We need the plate that closes the belly of a small walking toy and carries its battery holder. Datum: the plate's centre, x forward, y across.

Two upright side plates, 2.5 mm thick, stand at y = ±11.85. Each reaches down through this plate with two tabs 10.5 mm long, centred on x = ±12.8. Every tab has a toe 2 mm further rearward, with a gap of 2.45 mm above it, opening to 2.8 mm at its tip. Between the sides a cross plate sends down a tenon 6 mm wide, from x = 10 to 12.5, tapered at its tip.

The holder, 58 × 33 mm, is taped underneath on a 48 × 20 mm pad. It weighs 58 g with cells. Landings put about 43 N on the toes together, and changing a cell pushes the plate rearward with 10 N. A child fits it by hand, without tools or glue. 20,000 a year, used indoors.

The toes carry the weight if the plate goes up over them and then slides forward, so what remains is to stop it sliding back. I laser-cut it from 2.5 mm plywood, which fits the toes' gap and needs no tool.

It measures 55 × 34 mm. Each mortise is 12.7 × 2.7 mm: the tab and toe together are 12.5 mm long, and a thick sheet still enters. The plate slides 2.1 mm forward until the mortises' rear ends meet the tabs.

Two pawls cut in the plate lock it. Their arms are 1.5 mm wide and 20 mm long to the nose, and each nose reaches 0.8 mm over the tenon's front face. The tenon's taper spreads them on the way up. That bends them by a nominal 3 × 1.5 × 0.8 / (2 × 20²) = 0.45%. Pushed rearward, the plate pulls on the arms instead of buckling them. At 10 N they see about 8 MPa. A 1.2 mm gap outside them gives room to spring. The holder's pad covers the pawls and would stick to them, so it goes on only once they have closed.

CAD program (FreeCAD, mm):

```python
"""Floor plate."""

import FreeCAD as App
import Part
from FreeCAD import Vector

PLY = 2.5  # basswood craft sheet
MORTISE = PLY + 0.2  # takes a thick sheet
HALF_GAP = 10.6  # centre line to the inside of a side plate
FLOOR_TAB_X = 12.8
FLOOR_TAB = 10.5
HOOK_REACH = 2  # each floor tab's toe, rearward under the floor plate
FLOOR_LENGTH = 55
FLOOR_WIDTH = 34
FLOOR_CORNER_R = 3
FRONT_PLATE_X = 37.5  # its rear face
FLOOR_SLIDE = HOOK_REACH + 0.1  # the floor plate goes up over the toes, then this far forward
TENON = 6  # under the inner plate, down into the floor plate
PAWL_ARM = (20, 1.5)  # two sprung arms cut in the floor plate: length to the nose, width
PAWL_NOSE = (2.5, 0.8)  # length, and reach over the tenon's front face
PAWL_PLAY = (0.3, 0.1)  # in front of the tenon, and beside it
PAWL_ROOM = 1.2  # round each pawl, to spring aside
MOTOR_LENGTH = 25
MOTOR_X = FRONT_PLATE_X - MOTOR_LENGTH  # the tenon's front face, which the toy's motor meets


def pawl_window():
    """The cut round two pawls. They close in front of the inner plate's tenon when the floor plate is home on its hooks, and hold it in tension"""
    (length, width), (nose, reach), (ahead, beside) = PAWL_ARM, PAWL_NOSE, PAWL_PLAY
    root, inner = MOTOR_X + ahead - length, TENON / 2 + beside
    half = inner + width + PAWL_ROOM
    window = Part.makeBox(length + nose + PAWL_ROOM, 2 * half, PLY, Vector(root, -half, 0))
    for y in (inner, -inner - width):
        window = window.cut(Part.makeBox(length + nose, width, PLY, Vector(root, y, 0)))
    for y in (inner - reach - beside, -inner):
        window = window.cut(Part.makeBox(nose, reach + beside, PLY, Vector(root + length, y, 0)))
    return window.removeSplitter()


window = pawl_window()
plate = Part.makeBox(FLOOR_LENGTH, FLOOR_WIDTH, PLY, Vector(-FLOOR_LENGTH / 2, -FLOOR_WIDTH / 2, 0))
corners = [e for e in plate.Edges if abs(e.CenterOfMass.z - PLY / 2) < 1e-6]
plate = plate.makeFillet(FLOOR_CORNER_R, corners)

# The mortises pass the toes; their spare length ends up under the side plates
mortises = [
    Part.makeBox(
        FLOOR_TAB + 2 * FLOOR_SLIDE - HOOK_REACH,
        MORTISE,
        PLY,
        Vector(x - FLOOR_TAB / 2, y - MORTISE / 2, 0),
    )
    for x in (-FLOOR_TAB_X, FLOOR_TAB_X)
    for y in (-HALF_GAP - PLY / 2, HALF_GAP + PLY / 2)
]
for cutter in mortises + [window]:
    plate = plate.cut(cutter)

result = plate.removeSplitter()
Part.show(result)
```
